- Closes the top of a lift's upright and carries the frame that ties two uprights together.
- Below: a steel box tube, 50 x 180 mm with 8 mm walls and 16 mm outer corners, to which it is fixed for good. The tube's length can be cut to suit. After welding, a groove for the lift's rail is milled along one of its 180 mm sides and out at the top, 26 mm wide, 2 mm deep and 1.5 mm off the side's middle.
- Above: a flat 15 mm frame, held by two M10 x 30 screws from the top, on the tube's centre line and 70 mm either side of its middle.
- The frame must lie flat on both uprights.
- Worst load: the lift running into its end stop, 15 kN up or down, 156 mm in front of the tube's middle and shared by two uprights.
- Indoors, coated with the upright.
- Number: 400 a year.

The upward case decides. Each upright takes 7.5 kN, and about the rear screw that pulls the front one with 7.5 x 226 / 140 = 12 kN. The thread must sit in solid metal, so I close the tube with a 14 mm plate of S235, which gives an M10 thread 1.4 diameters of depth. Between the tube's walls the plate spans only 34 mm, so it hardly bends.

It is laser cut to 47 x 177 mm with 14.5 mm corners. That is 1.5 mm inside the tube's outline all round, a step for the weld to lie on. The rail's groove is deeper than the step, so its cutter takes away 26 mm of the 423 mm of weld, and 0.5 mm of the plate's edge behind it. So near the tube's middle that costs little strength. The top is milled flat first, so that the welding jig can hold the plate by that face, square to the tube. The two holes are tapped after welding, which would pull finished threads out of place.

The model, in CadQuery:

```python
"""Upright head."""

import cadquery as cq

UPRIGHT = (50, 180)
UPRIGHT_WALL = 8
UPRIGHT_END = 14
HEAD_SCREWS = (-70, 70)


def make_upright_head():
    return (
        cq.Workplane("XY")
        .rect(UPRIGHT[0] - 3, UPRIGHT[1] - 3)
        .extrude(UPRIGHT_END)
        .edges("|Z")
        .fillet(2 * UPRIGHT_WALL - 1.5)
        .faces(">Z")
        .workplane(origin=(0, 0, UPRIGHT_END))
        .pushPoints([(0, y) for y in HEAD_SCREWS])
        .hole(10)
    )


result = make_upright_head()
```
